A floor stand for laboratory instruments has two sheet-steel sides and needs cross members at 60, 640 and 968 mm above the floor. One design should serve all three levels.

Positions are from the middle of the stand's front edge.

- Between the sides: 481 mm. Between the inner faces of their front and rear flanges: 451 mm, starting 3.5 mm back.
- Top level: a 14 kg instrument on two strips, 214 to 244 mm either side of the middle. It is held by 3.5 mm tapping screws from below at x ±226, y 270, 325 and 425.
- Middle level: a chart recorder on two uprights with M4 threads at x ±163, y 40 and 170. The earth wire of its mains lead is fixed to the frame by an M4 screw at x 200, y 250, and earths the stand.
- Cables and hands must pass through the centre, at least 250 × 250 mm.
- The stand must not rack sideways.
- Hands touch the edges during service.
- Yearly number: 450.

One part at three levels means one program and one bending set-up for 450 pieces, so every frame carries all the holes, used or not.

It is a shallow tray of 1.5 mm steel, 481 × 451 mm, with 24 mm flanges turned down on all four edges. They fit against the sides and their flanges, and give the welds a 24 mm depth that resists racking.

The window is 290 × 314 mm with 12 mm corners. It leaves lands 95 mm wide at the sides, which take the recorder's uprights. The top instrument's strips bear within 27 mm of the sides, so its 137 N goes almost straight into them and the sheet hardly bends.

Mild steel welds and paints well. Laser cutting makes the window and the 4.5 mm screw holes in one pass; a further hole takes an earth screw. Cut edges are brushed to a 0.3 mm bevel for the sake of hands.

The model, in FreeCAD:

```python
"""Stand frame. x and y run from the middle of the stand's front edge; z = 0 is the frame's top face, which lies at each level's height."""

import math
import FreeCAD as App
import Part
from FreeCAD import Vector


def grid(us, vs):
    return [(u, v) for v in vs for u in us]


def both(v, about=0):
    return about - v, about + v


BREAK = 0.3  # brushed off the cut edges of casework that a hand meets
CLEAR = {2: 2.4, 3: 3.4, 4: 4.5, 5: 5.5}
STAND_W = 484
STAND_Y = (2, 456)
STAND_T = 1.5
FRAME_WINDOW = (145, 70)
RACK_SCREWS, DRAWER_SCREWS = grid(both(226), (325, 425)), grid(both(226), [270])  # the first hold the top instrument's case, the others lock its drawer in the case
CHEEK_X = 160
CHEEK_T = 6
CHEEK_FEET = (40, 170)
STAND_EARTH = (200, 250)
AXES = {"x": Vector(1, 0, 0), "y": Vector(0, 1, 0), "z": Vector(0, 0, 1)}


def flanged(u0, u1, v0, v1, height, t):
    """A sheet whose outer face lies at z = 0, with flanges that stand down at u0, u1, v0 and v1."""
    sheet = Part.makeBox(u1 - u0 - 4 * t, v1 - v0 - 4 * t, t, Vector(u0 + 2 * t, v0 + 2 * t, -t))
    reach = t - 0.3  # the corners close to a gap of 0.4
    parts = []
    for across, along, e, s, a, b in (
        ("x", "y", u0, 1, v0, v1),
        ("x", "y", u1, -1, v0, v1),
        ("y", "x", v0, 1, u0, u1),
        ("y", "x", v1, -1, u0, u1),
    ):
        a, b = a + 2 * t, b - 2 * t

        def point(c, w, start):
            return AXES[across] * (e + s * c) + AXES[along] * start - AXES["z"] * w

        outer = 2 * t * (1 - math.sqrt(0.5))
        inner = 2 * t - t * math.sqrt(0.5)
        bend = Part.Wire([
            Part.Arc(point(2 * t, 0, a), point(outer, outer, a), point(0, 2 * t, a)).toShape(),
            Part.LineSegment(point(0, 2 * t, a), point(t, 2 * t, a)).toShape(),
            Part.Arc(point(t, 2 * t, a), point(inner, inner, a), point(2 * t, t, a)).toShape(),
            Part.LineSegment(point(2 * t, t, a), point(2 * t, 0, a)).toShape(),
        ])
        parts.append(Part.Face(bend).extrude(AXES[along] * (b - a)))

        a, b = a - reach, b + reach
        flange = Part.makePolygon([
            point(0, 2 * t, a), point(0, height, a), point(t, height, a), point(t, 2 * t, a), point(0, 2 * t, a),
        ])
        parts.append(Part.Face(flange).extrude(AXES[along] * (b - a)))
    return sheet.multiFuse(parts).removeSplitter()


CHEEK_MIDDLE = CHEEK_X + CHEEK_T / 2

(y0, y1), (half, margin) = STAND_Y, FRAME_WINDOW
frame = flanged(*both(STAND_W / 2 - STAND_T), y0 + STAND_T, y1 - STAND_T, 24, STAND_T)

window = Part.makeBox(2 * half, y1 - y0 - 2 * margin, STAND_T, Vector(-half, y0 + margin, -STAND_T))
window = window.makeFillet(12, [e for e in window.Edges if e.BoundBox.ZLength > STAND_T / 2])
holes = [
    Part.makeCylinder(CLEAR[4] / 2, STAND_T, Vector(x, y, -STAND_T))
    for x, y in [*grid(both(CHEEK_MIDDLE), CHEEK_FEET), *RACK_SCREWS, *DRAWER_SCREWS, STAND_EARTH]
]
for tool in [window] + holes:
    frame = frame.cut(tool)
frame = frame.removeSplitter()

# Chamfers the cut edges of the sheet, except round holes and corner reliefs
cut_edges = []
for e in frame.Edges:
    if e.Length < 10:
        continue
    c = e.CenterOfMass
    on_window = abs(c.x) < half + 0.01 and y0 + margin - 0.01 < c.y < y1 - margin + 0.01 and c.z > -STAND_T - 0.01
    on_flange = c.z < -2 * STAND_T - 0.1
    if on_window or on_flange:
        cut_edges.append(e)
frame = frame.makeChamfer(BREAK, cut_edges)

result = frame
Part.show(result)
```
